Inside a robot's hollow joint, this hub carries the motor's magnet ring and turns the input of a strain wave reducer. It runs at up to 3,300 rpm and passes on about 1.5 N m at peak.

Distances are from the end face of the reducer's input, which is 33.96 mm across and has three M3 threads on a 27.5 mm circle. That input stands 6 mm out of the reducer's fixed case. The magnet ring has a 40 mm bore, is 14 mm long and must lie from 2 mm ahead of the face to 12 mm behind it. An encoder ring, 39 mm outside, 34 mm inside and 1.5 mm thick, has to sit with its front at 14.5 mm behind. A tube 16 mm thick, which turns only with the joint's slow output, runs through the middle. The motor's windings leave a 51 mm opening. With ten joints a robot, 20 hubs are needed a year.

Everything on this hub has to run true to the reducer's input, so it is turned, from 6061 to keep the inertia low.

A 34 mm recess, 4 mm deep, centres it on the input. Behind that is a 4 mm web with three screw holes. The torque needs only 1.5 / (3 x 0.01375) = 36 N from each screw. The web's 21 mm hole clears the tube by 2.5 mm all round.

Outside, the magnet ring slides onto a 39.96 mm seat, which leaves 0.04 mm for adhesive. A rim of 44 mm stops it at the right place and still passes through the windings. The rim ends 2 mm short of the reducer's case.

The back is bored to 34 mm, so the screw heads lie inside. The 3 mm wall that remains ends at 14.5 mm and gives the encoder ring a flat face to be glued to.

CAD program (build123d, mm):

```python
"""Rotor hub. The origin lies on the axis in the face of the joint's output, and Z points out of that face.
The end face of the reducer's input is at Z = -50.5; what lies behind it is further toward -Z."""

import math
from collections import namedtuple
from build123d import *

TAP_DRILL = {2: 1.6, 2.5: 2.05, 3: 2.5, 4: 3.3, 5: 4.2, 6: 5, 8: 6.8, 10: 8.5, 12: 10.2, 16: 14}
CLEAR = {2: 2.4, 2.5: 2.9, 3: 3.4, 4: 4.5, 5: 5.5, 6: 6.6, 8: 9, 10: 11, 12: 13.5, 16: 17.5, 24: 26}  # ISO 273, medium
HEAD = {2: (3.8, 1.5), 2.5: (4.5, 2), 3: (5.5, 2.5), 4: (7, 3), 5: (8.5, 4), 6: (10, 5), 8: (13, 6), 10: (16, 8), 12: (18, 10), 16: (24, 14)}  # ISO 4762: head, key
GLUE_GAP = 0.04
LEAD_IN = 0.5
X, Y, Z = Vector(1, 0, 0), Vector(0, 1, 0), Vector(0, 0, 1)


def facing(origin, normal, across=None):
    """The plane through origin that looks along normal."""
    return Plane(origin=origin, z_dir=normal, x_dir=across or (Y if abs(normal.X) > 0.9 else X))


def polar(radius, angle):
    return radius * math.cos(math.radians(angle)), radius * math.sin(math.radians(angle))


def ring(circle, count, start=0):
    """Places evenly spaced on a bolt circle."""
    return [polar(circle / 2, start + 360 * k / count) for k in range(count)]


def polygon(corners):
    """A face through corners (x, y), or (x, y, radius) where the corner is rounded."""
    turns = []
    for before, corner, after in zip([corners[-1], *corners], corners, [*corners[1:], corners[0]]):
        here = Vector(*corner[:2])
        if len(corner) == 2:
            turns.append([here])
            continue
        back, on = ((Vector(*p[:2]) - here).normalized() for p in (before, after))
        half = math.radians(back.get_angle(on)) / 2
        run, rise = corner[2] / math.tan(half), corner[2] / math.sin(half) - corner[2]
        turns.append([here + back * run, here + (back + on).normalized() * rise, here + on * run])
    return joined(turns)


def joined(turns):
    """The face that corners (one point) and arcs (three points) bound when lines join them."""
    edges = []
    for turn, after in zip(turns, [*turns[1:], turns[0]]):
        if len(turn) == 3:
            edges.append(Edge.make_three_point_arc(*turn))
        if (after[0] - turn[-1]).length > 1e-6:
            edges.append(Edge.make_line(turn[-1], after[0]))
    face = Face(Wire(edges))
    return face if face.normal_at().Z > 0 else -face


def spun(profile, plane=Plane.XY):
    """The solid of a profile (radius, height[, rounding]) revolved about the plane's normal."""
    return plane * Solid.revolve(Plane.XZ * polygon(profile), 360, Axis.Z)


def stepped(outside, inside=(), edge=LEAD_IN):
    """The profile of a turned piece from its steps (diameter, from, to), outside and inside, with its outer corners chamfered."""
    corners = [p for d, a, b in outside for p in ((d / 2, a), (d / 2, b))]
    corners += [p for d, a, b in inside[::-1] for p in ((d / 2, b), (d / 2, a))] or [(0, outside[-1][2]), (0, outside[0][1])]
    profile = []
    for before, here, after in zip([corners[-1], *corners], corners, [*corners[1:], corners[0]]):
        back, on = Vector(*before) - Vector(*here), Vector(*after) - Vector(*here)
        if here[0] > 0 and on.cross(back).Z > 0 and min(back.length, on.length) > 2 * edge > 0:
            profile += [tuple(Vector(*here) + way.normalized() * edge)[:2] for way in (back, on)]
        else:
            profile.append(here)
    return profile


Holes = namedtuple("Holes", "plane spots d depth thread sink fine", defaults=(0, None, None))


def passing(plane, spots, size, depth, sunk=0):
    return Holes(plane, spots, CLEAR[size], depth, 0, (HEAD[size][0] + (1 if size < 8 else 2), sunk) if sunk else None)


def drill(*patterns):
    """Cuts patterns of holes from the part that is being built."""
    tools = []
    for holes in patterns:
        steps = [holes.sink] if holes.sink else []
        steps += [(holes.d, holes.thread)] if holes.thread else []
        if holes.depth > holes.thread:
            steps.append((TAP_DRILL[holes.d] if holes.thread else holes.d, holes.depth))
        tops = [0, *(depth for _, depth in steps)]
        tool = spun([(0, 0), *(p for (d, depth), top in zip(steps, tops) for p in ((d / 2, -top), (d / 2, -depth))), (0, -tops[-1])])
        tools += [holes.plane.location * Pos(x, y) * tool for x, y in holes.spots]
    add(tools, mode=Mode.SUBTRACT)


def turned(profile, *patterns, cuts=()):
    with BuildPart() as part:
        revolve(Plane.XZ * polygon(profile), Axis.Z)
        if cuts:
            add(list(cuts), mode=Mode.SUBTRACT)
        if patterns:
            drill(*patterns)
    return part.part


MODULE_BODY_END = -44.5
MODULE_INPUT_D = 34
MODULE_INPUT_END = -50.5
STATOR_AT = -60.5
STATOR_STACK = 10
ROTOR_BORE = 40
ROTOR_LONG = 14
ROTOR_AT = STATOR_AT + (STATOR_STACK - ROTOR_LONG) / 2
HUB_END = -65
HUB_WEB = 4
INPUT_BORE = 21
INPUT_BOLTS = ring(27.5, 3)
HUB_HOLES = passing(facing((0, 0, MODULE_INPUT_END - HUB_WEB), -Z), INPUT_BOLTS, 3, HUB_WEB)
HUB_STEPS = [(ROTOR_BORE - GLUE_GAP, HUB_END, ROTOR_AT + ROTOR_LONG), (44, ROTOR_AT + ROTOR_LONG, MODULE_BODY_END - 2)]
HUB_BORES = [(MODULE_INPUT_D, HUB_END, MODULE_INPUT_END - HUB_WEB), (INPUT_BORE, MODULE_INPUT_END - HUB_WEB, MODULE_INPUT_END), (MODULE_INPUT_D, MODULE_INPUT_END, MODULE_BODY_END - 2)]

result = turned(stepped(HUB_STEPS, HUB_BORES, 0.3), HUB_HOLES)
```
